- Connects one insulated wire to a circuit board when a punch-down tool drives the wire in; no stripping.
- Wire: solid copper, 24 AWG (0.51 mm) to 22 AWG (0.64 mm), up to 1.45 over the insulation. It comes to rest with its middle about 4.4 mm behind the board's rear face.
- Board: 1.6 mm thick, plated hole of 1.2. There is 0.7 of free room on its front side.
- Plastic pocket around the contact: 2.6 x 0.6 at its end, 6.6 behind the board, and slightly wider toward the board.
- Next contact: 3.2 mm to the side.
- The board's other joints are soldered close by, after this contact is in.
- Current 0.85 A, dry air, -10 to 60 °C.
- Eight in each product: 8,000,000 a year.

At eight million a year this must be a flat blank from a progressive die, with no bends. Phosphor bronze, 0.5 mm thick, springs and conducts; tin keeps the joint with the copper clean.

The fork's slot is 0.4, narrower than the thinnest wire, and that is still 0.8 of the thickness, which a punch can stand. Its root lies 3 mm below the wire, so the tines can open and keep pressing, by my estimate with 20 N on 24 AWG. On 22 AWG they will set a little, with the pocket behind them. A funnel 1.5 wide leads the wire in and cuts its insulation.

Solder would mean a second joint among others, so the tail is a press fit. A 0.5 strip fits a 1.2 hole up to 1.09 wide. The belly is 1.35, split by an eye 0.55 wide whose two 0.4 legs spring inward. The nose, 0.7, and the neck, 1.0, pass freely, and shoulders 2.6 across stop the fork on the board.

The part in FreeCAD (millimetres):

```python
"""IDC contact. The board's rear face lies at y = 16.8, and the fork points to +Y, where the wire comes in."""

import FreeCAD as App
import Part
from FreeCAD import Vector

edge_r = 0.25
board_t = 1.6
board_y = 15.2
tail_l = 0.5
board_back = board_y + board_t
idc_t, idc_w, idc_tip_w, idc_y, idc_slot, idc_root_y, funnel_w, funnel_l = 0.5, 2.6, 2.45, 23, 0.4, 18.2, 1.5, 0.9
idc_tail_w, neck_w, nose_w, belly_l = 1.35, 1, 0.7, 0.5  # the tail is a needle's eye: its nose and neck pass the hole, and its belly is sprung into it
eye_y, eye_w, eye_l, eye_r, neck_r = board_y + board_t / 2, 0.55, 2, 0.1, 0.2
neck_reliefs = [(s * (neck_w / 2 + neck_r), board_back) for s in (-1, 1)]


def fork_side():
    """One side of a fork, from the tip of its tail to the throat of its funnel."""
    tail = [(nose_w / 2, board_y - tail_l), (idc_tail_w / 2, eye_y - belly_l / 2), (idc_tail_w / 2, eye_y + belly_l / 2), (neck_w / 2, board_back)]
    return [*tail, (idc_w / 2, board_back), (idc_w / 2, idc_root_y), (idc_tip_w / 2, idc_y - edge_r), (idc_tip_w / 2 - edge_r, idc_y),
            (funnel_w / 2, idc_y), (idc_slot / 2, idc_y - funnel_l)]


def eye_corners():
    """The corners of a tail's eye, before they are rounded."""
    side = [(0, -eye_l / 2), (eye_w / 2, -belly_l / 2), (eye_w / 2, belly_l / 2)]
    return [(s * x, eye_y + s * y) for s in (1, -1) for x, y in side]


def plate(points):
    """A flat plate of the contact's thickness with the given corners."""
    corners = [Vector(x, y, -idc_t / 2) for x, y in points]
    return Part.Face(Part.makePolygon(corners + corners[:1])).extrude(Vector(0, 0, idc_t))


outline = fork_side() + [(-x, y) for x, y in reversed(fork_side())]

slot_end_y = idc_root_y + idc_slot / 2
slot = Part.makeBox(idc_slot, idc_y - slot_end_y, idc_t, Vector(-idc_slot / 2, slot_end_y, -idc_t / 2))
slot = slot.fuse(Part.makeCylinder(idc_slot / 2, idc_t, Vector(0, slot_end_y, -idc_t / 2))).removeSplitter()

eye = plate(eye_corners())
eye = eye.makeFillet(eye_r, [e for e in eye.Edges if e.BoundBox.ZLength > idc_t / 2])

result = plate(outline).cut(slot).cut(eye)
for x, y in neck_reliefs:
    result = result.cut(Part.makeCylinder(neck_r, idc_t, Vector(x, y, -idc_t / 2)))
result = result.removeSplitter()
Part.show(result)
```
